- Job: turn the spline nut of a robot's tool shaft, by belt.
- Drive: HTD 5M belt, 25 mm wide, from a flanged 16-tooth pinion 117 mm away; reduction 3 to 1.
- Nut: end face at height 0, Ø43.5 seat below it, four M5 threads in the face on Ø36. A Ø25 shaft slides through the middle.
- The belt's middle runs 21 mm above that face.
- Below, screw heads stand on Ø64 round the nut, up to 5 mm under the face. Above, keep under 45 mm.
- A casting surrounds the belt, at about 42 mm radius.
- Torque 6 N m steady, 15 at peak; up to 333 rpm, with frequent reversals.
- Dry, closed space. 500 a year.

Three times 16 teeth makes 48, with a pitch diameter of 76.4 mm. At 15 N m the belt pulls 393 N. I saw the blank from toothed 6061 stock and turn the rest, gripping the teeth in soft jaws. Cutting teeth on 500 blanks a year would add an operation, and aluminium keeps the inertia low for reversals.

The toothed face is 30 mm wide, 2.5 more than the belt at each side. It has no flanges: the pinion's guide the belt, and the casting leaves little room.

The belt runs well above the nut, so the pulley is a cup. Its 8 mm web lies on the nut's face, and a skirt reaches 3 mm down over the Ø43.5 seat to centre it. The Ø48 pocket above lets the M5 heads in and leaves 11 mm of metal under the grooves. The Ø27 bore clears the shaft by 1 mm. At peak the four screws share 15 / 0.018 = 830 N.

The part in build123d (millimetres):

```python
"""Spline pulley."""

import functools
import math
from typing import NamedTuple
from build123d import *

EDGE = 0.5  # lead-in on bores and spigots
PITCH = {3: 0.5, 4: 0.7, 5: 0.8, 6: 1, 8: 1.25}
TAP_DRILL = {3: 2.5, 4: 3.3, 5: 4.2, 6: 5}
CLEAR = {3: 3.4, 4: 4.5, 5: 5.5, 6: 6.6, 8: 9}


def ring(count, d, start=0, x=0):
    return polar(d, [start + 360 * k / count for k in range(count)], x)


def polar(d, angles, x=0):
    return [(x + d / 2 * math.cos(math.radians(a)), d / 2 * math.sin(math.radians(a))) for a in angles]


class Belt(NamedTuple):
    """HTD belt from a small pulley at x = 0 to a large one further along x."""
    pitch: float
    teeth: int
    width: float
    small: int
    large: int
    z: float

    def radius(self, teeth):
        return teeth * self.pitch / (2 * math.pi)

    @property
    def span(self):
        free, step = self.pitch * (self.teeth - (self.small + self.large) / 2), self.radius(self.large - self.small)
        return (free + math.sqrt(free ** 2 - 8 * step ** 2)) / 4


class Toothing(NamedTuple):
    """The HTD form of one pitch: the belt's back and land from its pitch line; then depth, radius and blend of tooth and groove."""
    back: float
    land: float
    tooth: tuple
    groove: tuple


ROLL_BELT = Belt(5, 80, 25, 16, 48, 48)
HTD = {5: Toothing(1.17, 0.57, (2.06, 1.49, 0.43), (2.16, 1.56, 0.48)), 3: Toothing(0.8, 0.38, (1.17, 0.87, 0.26), (1.28, 0.91, 0.3))}
NUT_SEAT_D = 43.5
PULLEY_BOLTS = ring(4, 36, 45)
PULLEY_WEB = 8
PULLEY_BORE = 27
SPLINE_NUT = (-40, 27)


def half_section(points):
    """A sketch to revolve about z, from (radius, height) corners."""
    return Face(Wire.make_polygon([(r, 0, z) for r, z in points]))


def turned(points):
    return Solid.revolve(half_section(points), 360, Axis.Z)


def broken(corners):
    """A turned profile; a third number chamfers that corner."""
    points = []
    for before, (r, z, *size), after in zip(corners[-1:] + corners, corners, corners[1:] + corners[:1]):
        for other in (before, after) if size else ():
            share = size[0] / math.dist((r, z), other[:2])
            points.append((r + (other[0] - r) * share, z + (other[1] - z) * share))
        points += [] if size else [(r, z)]
    return points


class Holes(NamedTuple):
    """Like holes in one face. kind: drill, ream, bore or tap; sink: a counterbore's diameter and depth, or a countersink's diameter."""
    name: str
    face: Plane
    points: list
    kind: str
    d: float
    depth: float
    through: bool = True
    sink: tuple = ()

    @property
    def places(self):
        return [self.face.location * Pos(*p) for p in self.points]

    @property
    def drill(self):
        return TAP_DRILL[self.d] if self.kind == "tap" else self.d - 0.2 * (self.kind == "ream")

    @property
    def drill_depth(self):
        return self.depth + (0 if self.through else 2.5 * PITCH[self.d] if self.kind == "tap" else 1)


def from_above(name, z, points, *how, **more):
    return Holes(name, Plane.XY.offset(z), points, *how, **more)


def drill(*groups):
    """Cuts the holes in the part that is being built."""
    for h in groups:
        r, depth = h.d / 2, h.depth + 0.01 * h.through
        mouth = [(r, 0.01)] if not h.sink else [(h.sink[0] / 2, 0.01), (h.sink[0] / 2, 0),
                                                (r, r - h.sink[0] / 2)] if len(h.sink) == 1 else [
            (h.sink[0] / 2, 0.01), (h.sink[0] / 2, -h.sink[1]), (r, -h.sink[1])]
        floor = [(0, -depth)] if h.through else [(h.drill / 2, -depth)] * (h.drill < h.d) + [(h.drill / 2, -h.drill_depth),
                (0, -h.drill_depth - 0.3 * h.drill)]
        tool = turned([(0, 0.01), *mouth, (r, -depth), *floor])
        add([tool.moved(place) for place in h.places], mode=Mode.SUBTRACT)


def tip_radius(belt, teeth):
    return belt.radius(teeth) - HTD[belt.pitch].land


@functools.cache
def toothed(belt, teeth):
    """The section of HTD pulley stock: round grooves, the first toward +x, that blend into the tips."""
    (depth, radius, blend), tip = HTD[belt.pitch].groove, tip_radius(belt, teeth)
    with BuildSketch() as section:
        Circle(tip)
        with PolarLocations(tip - depth + radius, teeth):
            Circle(radius, mode=Mode.SUBTRACT)
        fillet(section.vertices(), blend)
    return section.face()


SPLINE_TEETH = [ROLL_BELT.z + side * (ROLL_BELT.width / 2 + 2.5) - SPLINE_NUT[1] for side in (-1, 1)]
SPLINE_PULLEY = broken([(NUT_SEAT_D / 2, -3, EDGE), (27, -3, EDGE), (27, SPLINE_TEETH[0]),
                        (tip_radius(ROLL_BELT, ROLL_BELT.large), SPLINE_TEETH[0]),
                        (tip_radius(ROLL_BELT, ROLL_BELT.large), SPLINE_TEETH[1]), (24, SPLINE_TEETH[1], EDGE), (24, PULLEY_WEB),
                        (PULLEY_BORE / 2, PULLEY_WEB, 0.3), (PULLEY_BORE / 2, 0, 0.3), (NUT_SEAT_D / 2, 0)])
PULLEY_HOLES = from_above("to the nut", PULLEY_WEB, PULLEY_BOLTS, "drill", CLEAR[5], PULLEY_WEB)


def large_pulley(belt, profile, *holes):
    """A length of stock, turned to the profile everywhere but on its teeth."""
    stock, tip, heights = toothed(belt, belt.large), tip_radius(belt, belt.large), [z for _, z in profile]
    with BuildPart() as pulley:
        extrude(stock.moved(Pos(0, 0, min(heights))), max(heights) - min(heights))
        revolve(half_section([(r + 1 if r == tip else r, z) for r, z in profile]), mode=Mode.INTERSECT)
        drill(*holes)
    return pulley.part


result = large_pulley(ROLL_BELT, SPLINE_PULLEY, PULLEY_HOLES)
```
